Housing behind a stepper motor. It holds the angle sensor's board and carries a tray of electronics that reaches forward over the motor. Datum: shaft axis and the motor's rear face, z rearward, y up.

- Motor: 11.97 mm pilot, 1.6 mm high; four M2.5 threads on a 15 mm square. A magnet turns on the axis up to z = 6.5.
- Sensor board: 24.6 x 19 mm, front face at z = 9, M2 screws at x = ±9.6, centred within 0.25 mm.
- Tray: flat underside at y = 21.3; M2 screws at x = ±14.4, z = 3 and 14.5; 1.9 mm pins at x = ±14.4, z = 8.7. Plugs and capacitors hang down within x = ±12.
- Four leads come from the motor above y = 14.5, within x = ±7, already soldered in the motor and with a plug on the far end.
- Lid at z = 18, M2.5 screws at x = ±15.6, y = 5.
- No wider than 42 mm; must carry heat.
- 20,000 a year.

The tray hangs on this part alone and passes its heat into it, so it is aluminium. At this volume it is die-cast in A380, with milling only where something locates.

A 12 mm bore in the 2 mm floor fits the motor's pilot, and with it the sensor board is centred. Two 5.2 mm posts, milled to z = 9, set the distance from magnet to board at 2.5 mm.

The deck at y = 21.3 is cast up to 0.6 mm high and milled flat. Its two ledges are 3.2 mm thick for the M2 threads, and the space between them, 25.4 mm wide at the rim, is open for plugs and capacitors. With its 2° of draft it narrows to 24.3 mm at the floor, which still clears parts that reach x = ±12 by 0.1 mm a side. If it were 24.2 mm at the rim, it would be 23.1 mm at the floor, and a capacitor that reaches x = ±12 would strike a ledge forward of z = 15, by up to 0.5 mm. Beside the M2 threads at z = 14.5 the ledges keep 0.8 mm of metal. A slot 14.4 mm wide runs from y = 11.5 up through the deck, so the leads are laid in from above. The walls are 1.7 mm at the rim and thicken toward the floor with 1° of draft outside and 2° inside. Bosses on the side walls take the lid's screws.

The part in build123d (millimetres):

```python
"""Carrier."""

import math
from functools import cache
from build123d import *

FRAME = 42
BODY_LENGTH = 73
AXIS_HEIGHT = FRAME / 2
M2, M2_5, M3 = 2, 2.5, 3
CLEAR = {M2: 2.4, M2_5: 2.9, M3: 3.2}
PITCH = {M2: 0.4, M2_5: 0.45, M3: 0.5}
LEAD_IN = 0.3
SHEET = 0.5
STATOR_SHEETS = 64  # on average: a sheet more or less brings each stack within 0.25 of its height
STACK = STATOR_SHEETS * SHEET
FRONT_CAP = 9
REAR_CAP = 10
STOCK = 0.4
INNER_DRAFT = 3
CAST_ROUND = 0.8
FLOOR_ROUND = 0.5
NOTCH_WIDTH = 14.4
REAR_PILOT_D = 12
CARRIER_SQUARE = 15
STATOR_END = FRONT_CAP + STACK
MOTOR_LENGTH = STATOR_END + REAR_CAP
TAIL_HALF = 20.3
SCREW_X, TRAY_SCREW_Y, COVER_SCREW_Y = 14.4, 54, 65.5
TRAY_AT = 42.3
LEDGE_X = 12.7  # at the rim; the draft leaves 12.1 at the floor, for parts that reach 12
LOCATOR_Y = 59.7
LOCATOR_HOLE_D = 2
LID_DEPTH = 4
LID_SCREW_X, LID_SCREW_Y, LID_BOSS_D, LID_TAP = 15.6, 5, 5, 5.5  # off the axis, so the lid goes on one way only
CARRIER_LENGTH = BODY_LENGTH - MOTOR_LENGTH - LID_DEPTH
CARRIER_CORNER, CARRIER_WALL, CARRIER_FLOOR, CARRIER_ROUND = 4, 1.7, 2, 1.8
CARRIER_DRAFT, CORE_DRAFT = 1, 2
DECK_Y, DECK_THICK, DECK_STOCK = TRAY_AT - AXIS_HEIGHT, 3.2, 0.6
LEAD_SLOT_FROM = 11.5  # open to the deck, so the motor's leads are laid in from above
SENSOR_POST_X, SENSOR_POST_D, SENSOR_POST_TOP, SENSOR_TAP = 9.6, 5.2, 9, 4.5
ON_FLOOR = (Align.CENTER, Align.CENTER, Align.MIN)
CARRIER_PLACES = [(x * CARRIER_SQUARE / 2, y * CARRIER_SQUARE / 2) for x in (-1, 1) for y in (-1, 1)]


def pair(x, *rest):
    """A place and its mirror image."""
    return [(-x, *rest), (x, *rest)]


def rise(length, angle):
    return length * math.tan(math.radians(angle))


def rounded(corners, radius=0):
    with BuildSketch() as sketch:
        Polygon(*corners, align=None)
        if radius:
            fillet(sketch.vertices(), radius)
    return sketch.sketch


def carrier_corners(inset, top):
    """The carrier's section at its rim: the lower corners are cut like the motor's."""
    half, corner = TAIL_HALF - inset, CARRIER_CORNER - inset * (2 - math.sqrt(2))
    return [(half, top), (-half, top), (-half, corner - half), (corner - half, -half), (half - corner, -half), (half, corner - half)]


def revolved(section):
    """A solid about z from its half section (radius, z)."""
    with BuildPart() as solid:
        with BuildSketch(Plane.XZ):
            Polygon(*section, align=None)
        revolve(axis=Axis.Z)
    return solid.part


def tapped_hole(size, depth):
    """A blind thread down from z = 0, with the tap drill's hole and point under it."""
    core, drilled = (size - PITCH[size]) / 2, depth + 3 * PITCH[size]
    return revolved([(0, 0), (0, -drilled - rise(core, 31)), (core, -drilled), (core, -depth), (size / 2, -depth), (size / 2, 0)])


def carrier_room():
    """The carrier's inside, round the two bosses for the lid's screws and up between the ledges of the deck."""
    under = DECK_Y - DECK_THICK
    with BuildPart() as room:
        with BuildSketch(Plane.XY.offset(CARRIER_LENGTH)) as rim:
            Polygon(*carrier_corners(CARRIER_WALL, under), align=None)
            with Locations(*pair(LID_SCREW_X + LID_BOSS_D / 2, LID_SCREW_Y)):
                SlotCenterToCenter(LID_BOSS_D, LID_BOSS_D, mode=Mode.SUBTRACT)
            fillet(rim.vertices().filter_by(lambda v: abs(v.Y - LID_SCREW_Y) > LID_BOSS_D), CARRIER_ROUND)
            with Locations((0, under)):
                Rectangle(2 * LEDGE_X, 4 * DECK_THICK)
        extrude(amount=CARRIER_FLOOR - CARRIER_LENGTH, taper=CORE_DRAFT)
        fillet(room.edges().group_by(Axis.Z)[0], FLOOR_ROUND)
    return room.part


def lead_slot():
    with BuildPart() as slot:
        with BuildSketch(Plane.XY.offset(CARRIER_FLOOR)):
            with Locations((0, LEAD_SLOT_FROM)):
                RectangleRounded(NOTCH_WIDTH, FRAME / 2, CARRIER_ROUND, align=(Align.CENTER, Align.MIN))
        extrude(amount=-CARRIER_FLOOR, taper=INNER_DRAFT)
    return slot.part


@cache
def carrier_casting():
    rim, floor = Plane.XY.offset(CARRIER_LENGTH), Plane.XY.offset(CARRIER_FLOOR)
    with BuildPart() as carrier:
        with BuildSketch(rim):
            add(rounded(carrier_corners(0, DECK_Y + DECK_STOCK), CAST_ROUND))
        extrude(amount=-CARRIER_LENGTH, taper=CARRIER_DRAFT)
        add(carrier_room(), mode=Mode.SUBTRACT)
        with BuildSketch(floor):
            with Locations(*pair(SENSOR_POST_X, 0)):
                Circle(SENSOR_POST_D / 2)
        extrude(amount=SENSOR_POST_TOP + STOCK - CARRIER_FLOOR, taper=INNER_DRAFT)
        fillet(carrier.edges(Select.LAST).group_by(Axis.Z)[0], FLOOR_ROUND)
        with BuildSketch(floor):
            Circle(REAR_PILOT_D / 2 - LEAD_IN)
        extrude(amount=-CARRIER_FLOOR, taper=INNER_DRAFT, mode=Mode.SUBTRACT)
        add(lead_slot(), mode=Mode.SUBTRACT)
    return carrier.part


deck = Plane(origin=(0, DECK_Y, -MOTOR_LENGTH), x_dir=(1, 0, 0), z_dir=(0, -1, 0))  # y on it counts from the motor's front face, 51 before z = 0
with BuildPart() as carrier:
    add(carrier_casting())
    split(bisect_by=deck)
    with BuildSketch(deck):
        with Locations(*pair(SCREW_X, TRAY_SCREW_Y), *pair(SCREW_X, COVER_SCREW_Y)):
            Circle(M2 / 2)
        with Locations(*pair(SCREW_X, LOCATOR_Y)):
            Circle(LOCATOR_HOLE_D / 2)
    extrude(amount=2 * DECK_THICK, mode=Mode.SUBTRACT)
    with Locations(*pair(SENSOR_POST_X, 0, SENSOR_POST_TOP)):
        Cylinder(SENSOR_POST_D / 2, 2 * STOCK, align=ON_FLOOR, mode=Mode.SUBTRACT)
        add(tapped_hole(M2, SENSOR_TAP), mode=Mode.SUBTRACT)
    with Locations(*pair(LID_SCREW_X, LID_SCREW_Y, CARRIER_LENGTH)):
        add(tapped_hole(M2_5, LID_TAP), mode=Mode.SUBTRACT)
    Hole(REAR_PILOT_D / 2)
    with Locations(*CARRIER_PLACES):
        Hole(CLEAR[M2_5] / 2)

result = carrier.part
```
